In a transformer's tap changer, a laminate bar 24 mm wide sits in a slot through a round laminate support, 54 mm in diameter. Two cross pins hold the bar there. Please design the pin.

With the support's axis as datum, the pins run square to the bar's length, 10 mm to either side of the axis. Bar and support have 6.1 mm holes in line. Nothing may stand out of the support, whose chord at the pins is 50 mm long. Shifting the taps pushes the bar lengthwise with up to 140 N, shared by both pins. Live contacts of two phases, 10 kV apart, stand on either side, the nearest 63 mm from a pin between centres, so nothing here may disturb the field between them. Oil at up to 90 °C. 600 pins a year.

A steel pin would be a loose piece of metal at no fixed potential between two phases, so the pin must insulate. Pultruded glass-fibre rod does, and its fibres run along the pin, where bending needs them.

The rod is 6 mm thick, which slides into the 6.1 mm holes and leaves a thin gap for glue. Each pin is cut across two planes, at the bar's two sides. The 140 N therefore spreads over four sections of 28 mm², or about 1.2 MPa, which is little.

The length is 46 mm. On a chord of 50 mm both ends stay under the surface, by 2 mm on the pin's axis, and each still reaches 11 mm into the support's cheek. The pin is simply cut from rod, with no head or groove.

CAD program (build123d, mm):

```python
"""Support pin. It lies along z with its middle at the origin; the support's axis passes 10 mm to one side, square to the pin."""

from build123d import *

SUPPORT_PIN_D = 6
SUPPORT_PIN_L = 46
outside = [(SUPPORT_PIN_D, -SUPPORT_PIN_L / 2, SUPPORT_PIN_L / 2)]
inside = ()
edge = 0
chamfers = ()

with BuildPart() as piece:
    for steps, mode in ((outside, Mode.ADD), (inside, Mode.SUBTRACT)):
        for d, start, end in steps:
            with BuildSketch(Plane.XY.offset(start)):
                Circle(d / 2)
            extrude(amount=end - start, mode=mode)
        if edge and mode == Mode.ADD:
            rims = piece.edges().filter_by(GeomType.CIRCLE).sort_by(Axis.Z)
            chamfer([rims[0], rims[-1]], edge)
    for d, height, size in chamfers:
        chamfer(piece.edges().filter_by(GeomType.CIRCLE).sort_by_distance((d / 2, 0, height))[0], size)

result = piece.part
```
